- Latches the free leg of a pipe vise's hinged frame to the base. It must swing in without help when the frame shuts, and a finger must be able to lift it out.
- Datum: its pin axis, latched; x toward the frame's middle, y up.
- Pin: 9 mm. The leg's slot is 11 mm wide; the leg ends at x -9, so only beyond that may the hook be thicker.
- Base lip: its underside is centred at (-16.5, -70.9) and rises outward at 10 degrees. The lip reaches out to x -22.5, and its top is near y -65. Below it the base stands at x -8.5.
- About 1.5 mm of play when slack.
- Pull: 3.4 kN in rated use, 6.1 kN with a freshly greased screw.
- Paint, damp, swarf; 5,000 a year.

To close by itself the hook needs its weight outboard of the pin. The shank therefore leans out 29.5 degrees and ends in a heavy round bulb, 20 mm thick, which also gives the finger a hold. In the slot the shank is 9 mm thick, 1 mm clear on each side.

The line from the catch to the pin leans 13 degrees and the lip's face only 10. The pull therefore acts 3.9 mm to one side of the pin and draws the hook further in.

The catch face is slightly crowned, so it bears near the middle of the lip and not on its thin tip. With the crown, the play is about 1.4 mm.

I choose ductile iron EN-GJS-500-7, sand cast flat, with an 8 mm web inside a thicker rim. The peak stress is estimated at 115 MPa in rated use, against a yield of 320; this is to be tested. Only the eye, 9.3 mm, and the throat with its catch face are machined.

The part in build123d (millimetres):

```python
"""Hook."""

from math import radians, tan
from build123d import *

LUG_Z = 58
LIP_X = 78
LIP_Z = 37
LIP_SLOPE = 10  # flatter than the hook's swing, so that load draws the hook in
LATCH_PLAY, CATCH_STOCK = 1.3, 1.6  # the nose's rounding adds 0.1 to the play
HOOK_AT = (-56.5, 49)
EYE_R, EYE_HOLE, HOOK_T, BULB_T, HOOK_WEB_T = 11, 9.3, 9, 20, 8
SHANK_L, SHANK_ANGLE = 76, 29.5
BULB_AT, BULB_R = (-33, -72.5), 22.5
THROAT_X, THROAT_Y, THROAT_R = -28, -58, 4
NOSE_X, NOSE_FALL, NOSE_R = -16.5, 4, 40  # the catch face is crowned, so that it bears mid-lip and not on the lip's thin tip
HOOK_BLENDS = [(-10, -72, 3.8), (-26, -69, 3.5), (-41, -52, 120)]  # nose, throat and back
HOOK_SIDE = [(20, -1, 0), (20, HOOK_T / 2, 0), (-48, HOOK_T / 2, 60), (-70, BULB_T / 2, 60), (-100, BULB_T / 2, 0), (-100, -1, 0)]
HOOK_HOLLOW = [(-3, -8, -8, -16), (-9, -36, -15, -34), (-21, -57, -27, -53), (-27, -73, -33, -68),
               (-29, -90, -35, -77), (-52, -81, -39, -74), (-44, -55, -32, -54), (-25, -28, -19, -32)]


def outline(rows):
    """A face from (x, y, corner radius) rows."""
    with BuildSketch(mode=Mode.PRIVATE) as sketch:
        Polygon([row[:2] for row in rows], align=None)
        for x, y, radius in rows:
            if radius:
                fillet(sketch.vertices().sort_by_distance((x, y))[0], radius)
    face = sketch.face()
    return face if face.normal_at().Z > 0 else -face


def drafted(face, height, angle):
    """A prism from a level face, up or down, whose sides lean in by the draft angle."""
    prism = Solid.extrude(face, (0, 0, height))
    sides = [side for side in prism.faces() if abs(side.normal_at().Z) < 0.1]
    return prism.draft(sides, Plane(face.center(), z_dir=(0, 0, height)), angle)


def hollow(rows, top, floor):
    """A soft-edged dish that sinks in an S from its rim at top to its floor."""
    rings = [[Vector(a + (c - a) * across, b + (d - b) * across, top + (floor - top) * down) for a, b, c, d in rows]
             for across, down in ((0, 0), (0.4, 0.08), (0.6, 1), (1, 1))]
    corners = [[[(ring[k - 2] + ring[k - 1]) / 2, ring[k - 1], (ring[k - 1] + ring[k]) / 2] for ring in rings] for k in range(len(rows))]
    ends = [Face(Wire([Edge.make_bezier(*corner[end]) for corner in corners])) for end in (0, -1)]
    return Solid(Shell([*map(Face.make_bezier_surface, corners), *ends]))


def face_rim(part, looks=lambda way: way.Z > 0.7):
    """The edges round those faces of a part that look up, or another way."""
    edges = [edge for face in part.faces() if looks(face.normal_at()) for edge in face.edges()]
    return [edge for edge in edges if edges.count(edge) == 1]


def catch_z(x):
    """Height of the catch face under a lip."""
    return LIP_Z - (LIP_X - abs(x)) * tan(radians(LIP_SLOPE))


def nose_y(x):
    """Height of the hook's catch face, in the hook's own frame."""
    return catch_z(HOOK_AT[0] + x) - LATCH_PLAY - abs(x - NOSE_X) * tan(radians(NOSE_FALL)) - LUG_Z - HOOK_AT[1]


def hook_casting():
    with BuildPart() as hook:
        with BuildSketch(mode=Mode.PRIVATE) as side:
            with Locations(BULB_AT):
                Circle(BULB_R)
            middle, top = BULB_AT[0], BULB_AT[1] + BULB_R + 1
            add(outline([(middle, top, 0), *[(x, nose_y(x) + CATCH_STOCK + 1, 0) for x in (middle, 0)], (0, top, 0)]), mode=Mode.SUBTRACT)
            with Locations(Rot(Z=-SHANK_ANGLE) * Pos(0, -SHANK_L / 2)):
                SlotCenterToCenter(SHANK_L, 2 * EYE_R, rotation=90)
            for x, y, radius in HOOK_BLENDS:
                fillet(side.vertices().sort_by_distance((x, y))[0], radius)
        add(drafted(side.face(), BULB_T / 2 + 1, 2))
        with BuildSketch(Plane.YZ.offset(-60)):  # thin in the yoke's slot, heavy below it
            add(outline(HOOK_SIDE))
        extrude(amount=80, mode=Mode.INTERSECT)
        fillet(face_rim(hook.part), 3.3)
        add(hollow(HOOK_HOLLOW, BULB_T / 2 + 0.3, HOOK_WEB_T / 2), mode=Mode.SUBTRACT)
        mirror(about=Plane.XY)
    return hook.part


def throat_cut():
    """What is milled from the hook's nose and throat."""
    return outline([(2, nose_y(2), 0), (2, THROAT_Y, 0), (THROAT_X + 8.5, THROAT_Y, 0), (THROAT_X, nose_y(THROAT_X), THROAT_R), (NOSE_X, nose_y(NOSE_X), NOSE_R)])


with BuildPart() as hook:
    add(hook_casting())
    Hole(EYE_HOLE / 2)
    extrude(throat_cut(), amount=BULB_T, both=True, mode=Mode.SUBTRACT)

result = hook.part
```
